Needed: 100,000 a year of the visible front plate for a small drone camera. It closes a case measuring 58.6 × 45.6 mm outside, with 3 mm corners, and 56 × 43 mm inside. From the plate's centre, seen from behind, a lens hood with a 17 mm spigot goes in 14.5 mm left and 5.4 mm up, and a 2.8 mm indicator lamp 20.5 mm right and 10.6 mm down. The circuit board's front face lies 9.1 mm behind the case's edge and must be supported at four points, 24 mm to each side, 17.5 mm up and 13 mm down, where 1.7 mm tapping screws come through from the rear and reach 5.6 mm past that face. The holder leaves 1.2 mm of depth in front of the case.

No screw should show on the face, so the plate carries its fixings behind it. Four posts, 4 mm across and 9.1 mm long, reach the board and take the screws from the rear; at their tips about 1.2 mm of wall remains round the pilot hole. They also set the board's distance from the lens opening. The pilot holes run the posts' full length, down to the plate's back. If they stopped 1 mm short, each post's solid foot and the plate would make 2.2 mm of ABS behind the visible face: it would sink there, and the silver paint would show four marks. The posts' 1.4 mm walls still cause a slight sink, so the tool gives the face a fine spark-eroded texture, VDI 3400 Ref 30 (about 3 µm Ra), to hide it. The paint must go on thinly enough not to fill that texture.

The plate is 1.2 mm thick, all that the holder allows. A lip 1 mm thick and 1.5 mm deep runs 0.1 mm inside the case's wall, which centres the plate and keeps light out of the seam.

The hood's hole is 17.1 mm, a close fit for gluing, and the lamp's is 3 mm. ABS takes the silver paint well. Everything lies along the mould's pull, so the tool needs no slides.

The model, in CadQuery:

```python
"""Camera front, in the drone's coordinates: the plate's centre is at x = 0, z = 146.9; seen from behind, +x is right and +z is down, and +y points to the back."""

import math
import cadquery as cq

DRAFT = 0.6
PILOT = 0.8  # pilot hole over tapping screw
CAMERA, CAMERA_Y, CAMERA_Z, CAMERA_WALL, FRONT_T = (58.6, 18.6, 45.6), -22.5, 146.9, 1.3, 1.2
CAMERA_FACE = CAMERA_Y - CAMERA[1] / 2
EYE = (-14.5, 141.5)
HOOD_SPIGOT = 17
LAMP = (20.5, 157.5)
MODULE_Y = -21.5
CAMERA_SCREWS = [(x, CAMERA_Z + z) for x in (-24, 24) for z in (-17.5, 13)]


def lean(height, draft=DRAFT):
    return abs(height) * math.tan(math.radians(draft))


def pilot(x, z, screw, mouth, floor):
    """The cored hole for a tapping screw."""
    return y_peg(x, z, screw * PILOT + 0.05, mouth, floor)


def camera_plane(y):
    """Square to the camera's line of sight, with its normal toward the back."""
    return cq.Plane(origin=(0, y, CAMERA_Z), xDir=(-1, 0, 0), normal=(0, 1, 0))


def y_peg(x, z, d, y0, y1):
    """A post of diameter d at y0 that thins toward y1."""
    return cq.Solid.makeCone(
        d / 2,
        d / 2 - lean(y1 - y0),
        abs(y1 - y0),
        cq.Vector(x, y0, z),
        cq.Vector(0, math.copysign(1, y1 - y0), 0),
    )


def rounded_plate(y, inset, thickness):
    """The camera's outline, drawn in by inset, from y toward the back."""
    return (
        cq.Workplane(camera_plane(y))
        .rect(CAMERA[0] - 2 * inset, CAMERA[2] - 2 * inset)
        .extrude(thickness)
        .edges("|Y")
        .fillet(3 - inset)
    )


# the visible face, spark-eroded to VDI 3400 Ref 30 in the tool
front = rounded_plate(CAMERA_FACE, 0, FRONT_T)

# lip inside the case
lip = rounded_plate(CAMERA_FACE + FRONT_T, CAMERA_WALL + 0.1, 1.5).cut(
    rounded_plate(CAMERA_FACE + FRONT_T, CAMERA_WALL + 1.1, 1.5)
)
front = front.union(lip)

for x, z in CAMERA_SCREWS:
    front = front.union(cq.Workplane(obj=y_peg(x, z, 4, CAMERA_FACE + FRONT_T, MODULE_Y)))
for x, z in CAMERA_SCREWS:
    # down to the plate's back, against sink marks
    front = front.cut(cq.Workplane(obj=pilot(x, z, 1.7, MODULE_Y, CAMERA_FACE + FRONT_T)))

for (x, z), d in ((EYE, HOOD_SPIGOT + 0.1), (LAMP, 3)):
    front = front.cut(
        cq.Workplane(camera_plane(CAMERA_FACE - 1))
        .center(-x, z - CAMERA_Z)
        .circle(d / 2)
        .extrude(3)
    )

result = front
```
